Holds bearing, seal and motor stator on the tilt axis of a small camera gimbal. Datum: the yoke arm's outer face; outward is positive.

- Arm: 4 mm thick, bore 43 mm, M2 threads on a 25 mm radius at 60, 120, 240 and 300°.
- Bearing 12 x 21 x 5 mm, from -12 to -7; this side locates the shaft.
- Lip seal 14 x 18 x 2 mm, from -14 to -12.
- Stator 40 mm, 8 long, from -2 to 6; its windings stand out 3.6 at each end.
- Round sensor board 41.4 x 1 mm, outer face at 13. Leads leave toward 90°.
- Room: a 28 mm bore in the moving head from -14.3 to -8.8, then 44.6 mm to the head's face at -5; a crowned cover, 71 mm across inside, 1 mm high at its edge and 5.5 at the middle, with a round cap 13.5 deep, 49 mm inside and narrowing from 7.7 outward to 46 at its end.
- Loads: 10 N radial, 10 N inward along the axis from a wave washer at the shaft's other end, 0.1 N m motor torque, 3 W of heat.
- 30 a year.

Bearing, stator and sensor must share one axis, so their seats belong in one turned piece. 6061 aluminium also leads the motor's 3 W into the arm.

A pilot fits the arm's bore and a 2 mm flange of 56 mm lies on its face. The four M2 screws are countersunk, so the cover above stays clear.

Inward, a nose of 26 mm enters the head's 28 mm bore with 1 mm to spare all round. The bearing is a light press against a 1.5 mm shoulder, and the seal sits in front of it.

A web only 1.3 mm thick joins nose and pilot. That is enough, since the radial 10 N acts about 2 mm from it, and the 10 N along the axis bends it with less than 3 MPa.

Outward, a cup of 43.5 mm leaves 1.7 mm of wall round the bonded stator. Its mouth is stepped for the sensor board, and an 11 mm notch lets the leads out.

The model, in build123d:

```python
"""Tilt motor housing. z runs outward along the tilt axis from the head's middle; the arm's outer face lies at z = 43."""

import math
from build123d import *

CLEAR = {2: 2.4, 2.5: 2.9, 3: 3.4, 4: 4.5}  # clearance hole for each screw
SINK = {2: 4.48, 2.5: 5.6, 3: 6.72, 4: 8.96}  # countersink, ISO 10642
LEAD_IN = 0.3
BEARING_PRESS = 0.01


def polar(r, *angles):
    return [(r * math.cos(math.radians(a)), r * math.sin(math.radians(a))) for a in angles]


TILT_SEAL = (14, 18, 2)
ARM_IN = 39
ARM_T = 4
ARM_OUT = ARM_IN + ARM_T
TILT_BEARING, TILT_BEARING_X = (12, 21, 5), 31  # 6801
TILT_MOTOR, TILT_MOTOR_X = dict(od=40, stack=8, length=15.2, gap_d=25.5, gap=0.4, bore=17, slots=12, poles=14), 41
TILT_NOSE, TILT_PILOT_D, TILT_FLANGE_D, TILT_FLANGE_T, TILT_CUP_D, TILT_CUP_END = 29, 43, 56, 2, 43.5, 56
TILT_SCREWS = polar(25, 60, 120, 240, 300)  # countersunk, to clear the covers
ENCODER_BOARD_D, ENCODER_BOARD_T = 41.4, 1  # bonded into the mouth of the motor's cup
UP = (Align.CENTER, Align.CENTER, Align.MIN)


def broken(profile, edge=LEAD_IN):
    """An anticlockwise profile (r, z) with a chamfer on each square outer corner."""
    out = []
    for before, here, after in zip(profile[-1:] + profile, profile, profile[1:] + profile[:1]):
        a, b = Vector(here) - Vector(before), Vector(after) - Vector(here)
        if here[0] > 0 and min(a.length, b.length) > 2.5 * edge and a.normalized().cross(b.normalized()).Z > 0.99:
            out += [tuple(Vector(here) - a.normalized() * edge)[:2], tuple(Vector(here) + b.normalized() * edge)[:2]]
        else:
            out.append(here)
    return out


def turned(profile):
    """A profile (r, z) revolved about z."""
    with BuildPart() as part:
        with BuildSketch(Plane.XZ):
            Polygon(*profile, align=None)
        revolve(axis=Axis.Z)
    return part.part


def holes(spots, d, z0, z1, plane=Plane.XY, sink=0, point=False):
    """Holes from z0 to z1 along a plane's normal; sink: a countersink at z0; point: the drill's cone at z1."""
    way = math.copysign(1, z1 - z0)
    mouth = [(sink / 2, z0), (d / 2, z0 + way * (sink - d) / 2)] if sink else [(d / 2, z0)]
    hole = turned([(0, z0), *mouth, (d / 2, z1), (0, z1 + way * 0.3 * d * point)])
    return [plane * Pos(x, y) * hole for x, y in spots]


TILT_SEAT_R = (TILT_BEARING[1] - BEARING_PRESS) / 2
TILT_WASHER_T = 0.8
SPRUNG_BEARING_X = TILT_BEARING_X + TILT_WASHER_T  # the bearing at the shaft's other end, behind its wave washer; not used in this part
TILT_BEARING_END, SPRUNG_BEARING_END = (x + TILT_BEARING[2] for x in (TILT_BEARING_X, SPRUNG_BEARING_X))
TILT_FLANGE_END, ENCODER_SEAT = ARM_OUT + TILT_FLANGE_T, TILT_CUP_END - ENCODER_BOARD_T
TILT_OUTSIDE = [(TILT_SEAL[1] / 2, TILT_BEARING_X), (TILT_SEAL[1] / 2, TILT_NOSE), (TILT_SEAT_R + 2.5, TILT_NOSE), (TILT_SEAT_R + 2.5, TILT_BEARING_END - 1), (TILT_PILOT_D / 2 - 0.015, TILT_BEARING_END - 1),
                (TILT_PILOT_D / 2 - 0.015, ARM_OUT), (TILT_FLANGE_D / 2, ARM_OUT), (TILT_FLANGE_D / 2, TILT_FLANGE_END)]
TILT_ROOM_R = TILT_MOTOR["od"] / 2 - 0.6
TILT_STATOR_R = TILT_MOTOR["od"] / 2 + 0.025
MOTOR_HOUSING = broken([*TILT_OUTSIDE, (TILT_CUP_D / 2, TILT_FLANGE_END), (TILT_CUP_D / 2, TILT_CUP_END), (ENCODER_BOARD_D / 2 + 0.1, TILT_CUP_END), (ENCODER_BOARD_D / 2 + 0.1, ENCODER_SEAT),
                        (TILT_STATOR_R, ENCODER_SEAT), (TILT_STATOR_R, TILT_MOTOR_X), (TILT_ROOM_R, TILT_MOTOR_X), (TILT_ROOM_R, TILT_BEARING_END + LEAD_IN),
                        (TILT_SEAT_R, TILT_BEARING_END + LEAD_IN), (TILT_SEAT_R, TILT_BEARING_X)])
LEAD_NOTCH = (11, 46)  # width, floor

with BuildPart() as housing:
    add(turned(MOTOR_HOUSING))
    with Locations((0, TILT_CUP_D / 2, LEAD_NOTCH[1])):
        Box(LEAD_NOTCH[0], 16, TILT_CUP_END - LEAD_NOTCH[1], align=UP, mode=Mode.SUBTRACT)
    add(holes(TILT_SCREWS, CLEAR[2], TILT_FLANGE_END, ARM_OUT, sink=SINK[2]), mode=Mode.SUBTRACT)

result = housing.part
```
